Two 1 mm ASA skins meet edge to edge along the top of an aircraft's nose, and something must back that seam so that the second skin has a ledge to close on and glue to. The seam lies on the middle plane between a bulkhead face at y -374 mm and the next backing piece at y -133 mm, and the skins' outer surface climbs from z 571 mm at y -373 through 673 mm at y -254 to 747 mm at y -135. Air pressure is at most 400 Pa, and 12 are needed a year.

A butt joint between two 1 mm edges has almost no glue area. A strip 20 mm wide gives each skin a lap of about 10 mm, ten times its thickness.

The strip has to follow a roof that climbs 176 mm in 238 mm and is also curved across, so flat stock would spring away from the glue. I vacuum form it over a ridge of the same shape, in the skins' own ASA, so that one adhesive suits both and they expand alike.

It is 0.8 mm thick, as the skins carry the shape and the strip only bridges them. Its outer face lies 1.08 mm inside the outer surface: the skin's thickness and 0.08 mm of glue. It stops 1 mm short of the bulkhead and 2 mm short of the next piece, so its cut length is not critical.

The part in build123d (millimetres):

```python
"""Nose roof strip. Bonded into the port shell first, it is the ledge on which the starboard shell closes"""

import math
from bisect import bisect
from functools import cache
from itertools import accumulate
from build123d import *

NOSE_Y, CAP_Y, DOOR_Y, CONE_Y, END_Y = -535, -380, 558, 1460, 1790
POD = [(NOSE_Y, 0, 415, 415, 415, 2, 2), (-520, 40, 375, 417, 459, 2, 2), (-480, 72, 344, 422, 496, 2, 2),
       (-420, 96, 325, 432, 535, 2, 2.05), (-340, 119, 311, 450, 598, 2, 2.15), (-240, 143, 300, 470, 684, 2, 2.3),
       (-120, 170, 291, 485, 754, 2, 2.45), (0, 194, 286, 490, 793, 1.9, 2.55), (140, 209, 284, 490, 813, 1.75, 2.6),
       (280, 211, 285, 500, 817, 1.65, 2.6), (410, 200, 290, 560, 808, 1.6, 2.55), (560, 155, 318, 670, 786, 1.6, 2.5),
       (720, 110, 440, 688, 763, 1.8, 2.25), (900, 79, 585, 700, 752, 2, 2.05), (1100, 58, 654, 709, 751, 2, 2),
       (1300, 48, 670, 714, 754, 2, 2), (1460, 43, 675, 717, 760, 2.2, 2), (1580, 42, 678, 722, 769, 2.8, 2),
       (1700, 32, 688, 720, 757, 2.5, 2), (END_Y, 10, 707, 718, 729, 2, 2)]
SHOULDER_X, SHOULDER_Z, SHOULDER_FROM, SHOULDER_TO = 226, 702, 40, 300
SHOULDER_FADE = dict(ahead=86, behind=70, above=28, below=35)
SHELL = 1.0
BOND = 0.08  # glue gap under the skin and to each side of a seam
SEAM_STRIP, SPINE_KEEL_Y = (20, 0.8), 1020  # strips back the seams of the shells
PLY = 4
THICK_PLY = 6
FRONT_Y = -130
FORMER_YS = (900, 1445)
X = Vector(1, 0, 0)
Y = Vector(0, 1, 0)


def steps(a, b, step):
    count = max(round((b - a) / step), 1)
    return [a + (b - a) * k / count for k in range(count + 1)]


@cache
def pod_row(y):
    """The sizes of POD at y, on a smooth curve that rounds off the nose."""
    knots, u = [math.sqrt(row[0] - NOSE_Y) for row in POD], math.sqrt(y - NOSE_Y)
    k = min(bisect(knots, u), len(POD) - 1) - 1
    h = knots[k + 1] - knots[k]
    t, sizes = (u - knots[k]) / h, []
    for column in list(zip(*POD))[1:]:
        p, q = ((column[b] - column[a]) / (knots[b] - knots[a]) for a, b in ((max(i - 1, 0), min(i + 1, len(POD) - 1)) for i in (k, k + 1)))
        sizes.append((1 + 2 * t) * (1 - t) ** 2 * column[k] + t * (1 - t) ** 2 * h * p + t * t * (3 - 2 * t) * column[k + 1] + t * t * (t - 1) * h * q)
    return sizes


def pod_point(y, turn):
    """x and z on the port skin, from the top (turn = pi / 2) to the keel: an oval, drawn out into the wing shoulder."""
    half, belly, widest, top, above, below = pod_row(y)
    high, n = (top - widest, above) if turn > 0 else (widest - belly, below)
    c, s = abs(math.cos(turn)), math.sin(turn)
    r = (c ** n + abs(s) ** n) ** (-1 / n)
    x, z = half * r * c, widest + high * r * s
    ahead, behind = (12 * math.log1p(math.exp(past / 12)) for past in (SHOULDER_FROM - y, y - SHOULDER_TO))
    rise = z - SHOULDER_Z + ahead / 4
    away = math.hypot(ahead / SHOULDER_FADE["ahead"], behind / SHOULDER_FADE["behind"], rise / SHOULDER_FADE["above" if rise > 0 else "below"], 0.6) - 0.6
    flank = 1 - (1 - min(1, 2.2 * r * c)) ** 2
    return x + (SHOULDER_X - x) * math.exp(-away - 0.12 * away ** 2) * flank, z


def pod_normal(y, turn):
    """The skin's outward normal, scaled to a length of one across the pod."""
    if abs(turn) > math.pi / 2 - 1e-6:
        out = (0, math.copysign(1, turn))
    else:
        (x0, z0), (x1, z1) = pod_point(y, turn + 0.002), pod_point(y, turn - 0.002)
        out = ((z0 - z1) / math.hypot(x1 - x0, z1 - z0), (x1 - x0) / math.hypot(x1 - x0, z1 - z0))
    (x0, z0), (x1, z1) = pod_point(y, turn), pod_point(y + 0.1, turn)
    return Vector(out[0], -((x1 - x0) * out[0] + (z1 - z0) * out[1]) / 0.1, out[1])


@cache
def pod_curve(y, inset=0, count=48):
    """The port half of the section at y, inset from the skin."""
    turns = [math.pi * (0.5 - k / 400) for k in range(401)]
    fine = [pod_point(y, turn) for turn in turns]
    run = [0, *accumulate(math.dist(a, b) for a, b in zip(fine, fine[1:]))]
    points = []
    for k in range(count + 1):
        s = run[-1] * k / count
        i = min(bisect(run, s), 400) - 1
        turn = turns[i] - math.pi / 400 * (s - run[i]) / (run[i + 1] - run[i])
        (x, z), out = pod_point(y, turn), pod_normal(y, turn)
        points.append(Vector(x - out.X * out.length * inset if 0 < k < count else 0, y, z - out.Z * out.length * inset))
    step = (points[1] - points[0]).length
    return Edge.make_spline(points, [X * step, -X * step], parameters=list(range(count + 1)), scale=False)


def pod_skin(ys, outer=0, inner=SHELL):
    """The port half of the skin over the stations ys; it is lofted long and trimmed, so that its ends run out fair."""
    step = ys[1] - ys[0]
    pairs = [(pod_curve(y, outer), pod_curve(y, inner)) for y in (ys[0] - 1.5 * step + k * step for k in range(len(ys) + 4))]
    skin = Solid.make_loft([Wire([a, Edge.make_line(a @ 1, b @ 1), b, Edge.make_line(b @ 0, a @ 0)]) for a, b in pairs])
    return skin.split(Plane(Y * ys[0], z_dir=Y)).split(Plane(Y * ys[-1], z_dir=-Y))


SHELL_YS, SPINE_YS = steps(CAP_Y, DOOR_Y, 14), steps(DOOR_Y + 2 * BOND, CONE_Y, 20)
STRIP_IN = SHELL + BOND + SEAM_STRIP[1]
SEAMS = {"nose roof": (CAP_Y + THICK_PLY, FRONT_Y - PLY, 1), "pod roof": (FRONT_Y - PLY, DOOR_Y - PLY, 1), "pod keel": (CAP_Y + 2 * THICK_PLY, DOOR_Y - PLY, -1),
         "spine roof": (DOOR_Y + PLY, FORMER_YS[1], 1), "spine keel": (SPINE_KEEL_Y, FORMER_YS[1], -1)}


@cache
def seam_edges(pod):
    """The port halves of the keel strip and the roof strip, as long as their shell."""
    lining = pod_skin(SHELL_YS if pod else SPINE_YS, SHELL + BOND, STRIP_IN)
    return ShapeList(lining.split(Plane.YZ.offset(SEAM_STRIP[0] / 2), Keep.BOTTOM)).sort_by(Axis.Z)


seam = "nose roof"

start, end, side = SEAMS[seam]
with BuildPart() as strip:
    add(seam_edges(start < DOOR_Y)[side > 0])
    split(bisect_by=Plane(Y * (start + 1), z_dir=Y))
    split(bisect_by=Plane(Y * (end - 1), z_dir=-Y))
    mirror(about=Plane.YZ)

result = strip.part
```
